- Seals a motor's power cable where it enters the body, to IP65, beside a hot winding.
- Datum: midway between the cover's two screws, on the motor's flat side; x toward the cable, y across, z outward.
- Cover: x from -3.5 to 16, 24.6 wide, its rim at z = 1.2. Its two feet fill the rear corners, behind x = 2.2 and beyond y = ±7.2. It is screwed down at x = 0 only.
- Cable: 7.4 mm, axis at z = 6. The doorway for it in the cover's 1.5 mm front wall has a radius of 4.58, from x = 14.5 to 16 at the rim. Behind that wall the cover is hollow as far as a rib at x = 12.8.
- A ferrule on the cable, 8 across and 3 long, is centred at x = 10.1 and needs support.
- Window in the motor: 10.6 across by 7.2, centred at x = 1.4. A plug fills it from x = -0.6 to 4.7, and three loose cores turn over its rear edge.
- A body joint crosses at x = 6. Behind it the motor's side falls away by 0.7°, which is 0.12 mm at the cover's rear edge.
- 20,000 a year.

Gasket, cable seal and edge guard lie so close together that one moulding does all three, with no joints between them to leak. FKM stands the heat, and a soft compound of 55 Shore A keeps the forces low.

The cover is screwed at one end, so a full-width gasket would lift its nose. Only a rim 0.8 mm wide is squeezed, from 1.6 to 1.2 mm, or to 1.32 at the rear edge, where the motor's side falls away; inside it the sheet is 1 mm thick. The body joint underneath is bedded in sealant.

Round the cable the rubber is 1.25 mm thick, and the doorway squeezes it by 0.37. That block is 2.6 mm long, but the cover's wall grips only its outer 1.1 to 1.4 mm, so the rubber has room to spread into the hollow behind. A bed 2 mm high supports the ferrule.

In the window, the plug leaves no room for a full lining. Just the rear wall remains, 0.9 mm thick, where the cores would otherwise rub on metal.

The model, in build123d:

```python
"""Power grommet. Its bush is cut away round the phase plug; the rear wall stays, where the earth and brake cores turn."""

from math import cos, radians, sin, tan
from types import SimpleNamespace as Sizes
from build123d import *

def polar(r, angle):
    return r * cos(radians(angle)), r * sin(radians(angle))


FRAME = 60
REAR_DRAFT = 0.7
POWER_HOOD = Sizes(at=74, face=FRAME / 2, front=16, back=3.5, w=24.6, nose_w=24.6, shoulder=8, h=13, screw_y=9.4, cable=7.4, cable_z=6, window=(10.6, 7.2), window_at=72.6, window_r=1.1, depth=5.5, bush=4.5, slope=REAR_DRAFT)
HOOD_DRAFT = 2
HOOD_NOTCH = 2.5
HOOD_R = 1.2
HOOD_INNER_R = 0.6
BUSH_T = 0.9
FOOT_PLAY = 0.3
RELIEF_RIB = Sizes(at=(3.7, 8.1), t=1, draft=1, bite=0.4, jacket=8.7)  # from the hood's front; both ribs grip the jacket
FERRULE = Sizes(at=sum(RELIEF_RIB.at) / 2, l=3, wall=0.7)  # crimped on the jacket and caught between the ribs
GASKET_T = 1.6
GROMMET_WALL = 1.25
GROMMET_L = 3
GROMMET_SETBACK = 0.4
GASKET_LAND, GASKET_WEB = 0.8, 1  # only a narrow land is squeezed, so that the hood's nose stays down
ON_BASE = (Align.CENTER, Align.CENTER, Align.MIN)


def lean(length, angle):
    return length * tan(radians(angle))


def near(vertices, points):
    """The vertex nearest to each point."""
    return [vertices.sort_by_distance(Vector(point))[0] for point in points]


def window(hood, inset=0):
    with BuildSketch() as sketch, Locations((hood.at - hood.window_at, 0)):
        RectangleRounded(*(size - 2 * inset for size in reversed(hood.window)), hood.window_r - inset)
    return sketch.sketch


def hood_outline(hood, notched=False, inset=0):
    """A hood in plan, with or without the notches for its screw heads."""
    side = [(hood.front, hood.nose_w / 2)] + [(hood.shoulder, hood.w / 2)] * (hood.nose_w < hood.w)
    notch = (HOOD_NOTCH, hood.screw_y - HOOD_NOTCH)
    side += [(HOOD_NOTCH, hood.w / 2), notch, (-hood.back, notch[1])] if notched else [(-hood.back, hood.w / 2)]
    corners = side + [(x, -y) for x, y in reversed(side)]
    hollow = [(x, y) for x, y in corners if (x, abs(y)) == notch]
    with BuildSketch() as sketch:
        Polygon(*corners, align=None)
        if inset:
            offset(amount=-inset, kind=Kind.INTERSECTION)
        inner = near(sketch.vertices(), hollow)
        fillet([v for v in sketch.vertices() if v not in inner], HOOD_INNER_R if inset else HOOD_R)
        if hollow:
            fillet(near(sketch.vertices(), inner), HOOD_R + inset)
    return sketch.sketch


def arch(hood, r, x, lift=0):
    """The doorway round the cable, across the hood at x; its sides have draft."""
    z = hood.cable_z - lift
    side, rise = polar(r, 2 * HOOD_DRAFT)
    foot = side + lean(z + rise, 2 * HOOD_DRAFT)
    with BuildSketch(Plane.YZ.offset(x)) as sketch:
        with BuildLine():
            Polyline((-side, z + rise), (-foot, 0), (foot, 0), (side, z + rise))
            ThreePointArc((side, z + rise), (0, z + r), (-side, z + rise))
        make_face()
    return sketch.sketch


def cable_bore(hood, length):
    with BuildPart() as bore:
        with BuildSketch(Plane.YZ.offset(hood.front - RELIEF_RIB.jacket)), Locations((0, hood.cable_z)):
            Circle(hood.cable / 2)
        extrude(amount=length)
    return bore.part


def ferrule_d(hood):
    return hood.cable + 2 * (FERRULE.wall - RELIEF_RIB.bite)


def make_grommet(hood):
    """A gasket under the hood's rim, a bush in the window, a bed for the ferrule and a block that seals the cable, in one"""
    r, inner_end = hood.cable / 2 + GROMMET_WALL, hood.front - GROMMET_L
    bed = hood.cable_z - ferrule_d(hood) / 2
    with BuildPart() as grommet:
        extrude(hood_outline(hood, True), GASKET_T)
        extrude(Pos(0, 0, GASKET_WEB) * hood_outline(hood, True, GASKET_LAND), GASKET_T - GASKET_WEB, mode=Mode.SUBTRACT)
        with Locations((hood.front - FERRULE.at, 0)):
            Box(FERRULE.l + 2 * FOOT_PLAY, hood.cable, GASKET_T, align=ON_BASE, mode=Mode.SUBTRACT)
            Box(FERRULE.l + 2 * FOOT_PLAY, hood.cable, bed, align=ON_BASE)
        extrude(window(hood), -hood.bush, taper=HOOD_DRAFT / 2)
        extrude(window(hood, BUSH_T), hood.bush, both=True, mode=Mode.SUBTRACT)
        extrude(arch(hood, r, inner_end), GROMMET_L - GROMMET_SETBACK)
        add(cable_bore(hood, RELIEF_RIB.jacket), mode=Mode.SUBTRACT)
    return grommet.part


hood = POWER_HOOD
with BuildPart() as grommet:
    add(make_grommet(hood))
    with Locations((hood.at - hood.window_at + BUSH_T / 2, 0)):
        Box(hood.window[1] - BUSH_T, hood.window[0], 2 * hood.bush, mode=Mode.SUBTRACT)

result = grommet.part
```
